A robot vacuum's bumper rests on the chassis from above. This part, fixed under the bumper and moving with it, stops it lifting off. Datum: robot's centre, x to the rear, heights from the floor.

- Bumper: flat pads at 26 mm with 1.75 mm pilot holes at (-129.8, ±62) and (-20, ±136.5). Inner wall radius is 148.
- Chassis: a ledge 23.5 to 26 high, out to radius 144.5, open from 22.5° to 28.5° each side of the nose. The nose wall below it has radius 137.2, and 137 at the two openings.
- Side ears at the same height have diamond windows, which let a 5.35 mm post at (-20, ±136.5) move 3 back, or 1.2 back and 1.8 across. These posts stop the bumper.
- Fixed gear cases of radius 14.8 stand at (-69, ±106).
- It must meet obstacles higher than 15 mm within 45° of the nose.
- Loads: 28 N rearward, 34 N lifting.
- 200,000 a year.

One ABS arc, injection moulded, ties all four fixing points together. It runs from radius 141 to 147.5 under the ledge. At full travel its inner edge still clears the nose wall by 0.8 mm, and the round bosses at the front screws, which reach further in, clear it by 0.6 mm. Its top lies 0.6 below the ledge, so the bumper slides freely but can't lift off. Four screws share the 34 N lift.

Four posts, 5.35 across, rise to the bumper's pads. The front pair passes through the gaps in the ledge; the rear pair runs in the diamond windows and ends the travel. Shared by two posts with 2.5 mm holes, 28 N gives 14 / 17.6 mm² = 0.8 MPa in shear.

A lip 2.2 mm thick hangs to 15 mm over 46° each side of the nose and feels low obstacles. Round bosses carry it past the front screws, whose heads are sunk. Two bays in the arc clear the gear cases in every bumper position. The short walls have 1.5° of draft.

CAD program (FreeCAD, mm):

```python
"""Bumper retainer."""

import math
import FreeCAD as App
import Part
from FreeCAD import Vector

SIDES = (-1, 1)
WALL = 2.5
SHORT_DRAFT = 1.5  # degrees, on short walls
PLAY = 0.3  # between mouldings that pass each other
SMALL = 2.2
LARGE = 2.9
CLEAR = {SMALL: 2.5, LARGE: 3.2}
BUMP, SWAY = 3, (1.2, 1.8)  # struck on the nose it goes straight back; struck on a flank, back and across
RETAINER_Z, RETAINER_R, RETAINER_SINK = 20.5, (141, 147.5), 0.9
FEELER_Z, FEELER_SPAN = 15, 46  # the lip that feels low obstacles: its lower edge, and degrees each side of the nose
PAD_Z = 26
EAR_Z = PAD_Z - WALL - 0.02  # the pads lie on the ears
GUIDE, GUIDE_D = (-20, 136.5), 5.35
RETAINER_SCREW = (-129.8, 62)
BRUSH_AT = (-69, 106)
BRUSH_CASE_R = 14.8


def sin(degrees):
    return math.sin(math.radians(degrees))


def cos(degrees):
    return math.cos(math.radians(degrees))


def tan(degrees):
    return math.tan(math.radians(degrees))


def polar(radius, angle, z=0):
    return Vector(radius * cos(angle), radius * sin(angle), z)


def both(*spots):
    """Each spot on the left, then on the right."""
    return [(x, side * y) for x, y in spots for side in SIDES]


def inset(start, end):
    """How far a drafted wall leans in from one height to another."""
    return abs(end - start) * tan(SHORT_DRAFT)


def face(*points):
    return Part.Face(Part.makePolygon(list(points) + [points[0]]))


def cone(r0, z0, r1, z1, angle=360):
    """A cone about z, given by its radius at two heights."""
    if z0 > z1:
        r0, z0, r1, z1 = r1, z1, r0, z0
    return Part.makeCone(r0, r1, z1 - z0, Vector(0, 0, z0), Vector(0, 0, 1), angle)


def link(a, b, r, start, end):
    """Two equal circles and the tangents between them, narrowing from start to end."""
    a, b = Vector(*a), Vector(*b)
    way = math.degrees(math.atan2(b.y - a.y, b.x - a.x))
    tip = r - inset(start, end)
    half = cone(r, start, tip, end, 180)
    middle = face(
        a + polar(r, way + 90, start),
        a + polar(r, way - 90, start),
        a + polar(tip, way - 90, end),
        a + polar(tip, way + 90, end),
    ).extrude(b - a)
    origin, axis = Vector(0, 0, 0), Vector(0, 0, 1)
    near = half.rotated(origin, axis, way + 90).translated(a)
    far = half.rotated(origin, axis, way - 90).translated(b)
    return middle.multiFuse([near, far]).removeSplitter()


def sector(r0, r1, first, last, start, end):
    """Part of a ring, narrowing from start to end."""
    lean = inset(start, end)
    ring = cone(r1, start, r1 - lean, end).cut(cone(r0, start, r0 + lean, end))
    # a wedge pushed along its middle line draws in both of its sides
    wedge = face(Vector(0, 0, start), polar(2000, first, start), polar(2000, last, start))
    push = polar(lean / sin((last - first) / 2), (first + last) / 2, end - start)
    return ring.common(wedge.extrude(push))


def twin(shape):
    """A shape on the right and its mirror image on the left."""
    return [shape, shape.mirror(Vector(0, 0, 0), Vector(0, 1, 0))]


def boss(spots, d, root, tip):
    """Round posts, d across at the tip."""
    post = cone(d / 2 + inset(root, tip), root, d / 2, tip)
    return [post.translated(Vector(x, y, 0)) for x, y in spots]


def hole(spots, d, mouth, end):
    """Tapered holes, d across halfway down."""
    more = inset(mouth, end) / 2
    pin = cone(d / 2 + more, mouth, d / 2 - more, end)
    return [pin.translated(Vector(x, y, 0)) for x, y in spots]


def retainer_screws():
    return both(RETAINER_SCREW, GUIDE)


inner, outer = RETAINER_R
top = EAR_Z - 2 * PLAY
lean = inset(RETAINER_Z, top)

x0, x1, y0 = GUIDE[0] - 14, GUIDE[0] + 8, GUIDE[1] - 4.5
block = face(
    Vector(x0, y0, RETAINER_Z),
    Vector(x1, y0, RETAINER_Z),
    Vector(x1 - lean, y0 + lean, top),
    Vector(x0 + lean, y0 + lean, top),
).extrude(Vector(0, 160 - y0, 0))
ends = twin(block.common(cone(outer - 0.5, RETAINER_Z, outer - 0.5 - lean, top)))

retainer = sector(inner, outer, 96, 264, RETAINER_Z, top).multiFuse(ends).removeSplitter()
lip = sector(inner, inner + 2.2, 180 - FEELER_SPAN, 180 + FEELER_SPAN, RETAINER_Z, FEELER_Z)
retainer = retainer.fuse(lip).removeSplitter()
# carries the lip round the screws
retainer = retainer.multiFuse(boss(both(RETAINER_SCREW), 6.9, RETAINER_Z, FEELER_Z)).removeSplitter()

(x, y), r = BRUSH_AT, BRUSH_CASE_R + 0.7  # room for the side brush drives
for room in twin(link((x - BUMP - 2, y - 2), (x - SWAY[0], y + SWAY[1]), r, top, RETAINER_Z)):
    retainer = retainer.cut(room)

retainer = retainer.multiFuse(boss(retainer_screws(), GUIDE_D, top, PAD_Z)).removeSplitter()
for pin in hole(retainer_screws(), CLEAR[SMALL], PAD_Z, RETAINER_Z):
    retainer = retainer.cut(pin)
for sink in boss(retainer_screws(), 4.4, FEELER_Z, RETAINER_Z + RETAINER_SINK):
    retainer = retainer.cut(sink)

result = retainer.removeSplitter()
Part.show(result)
```
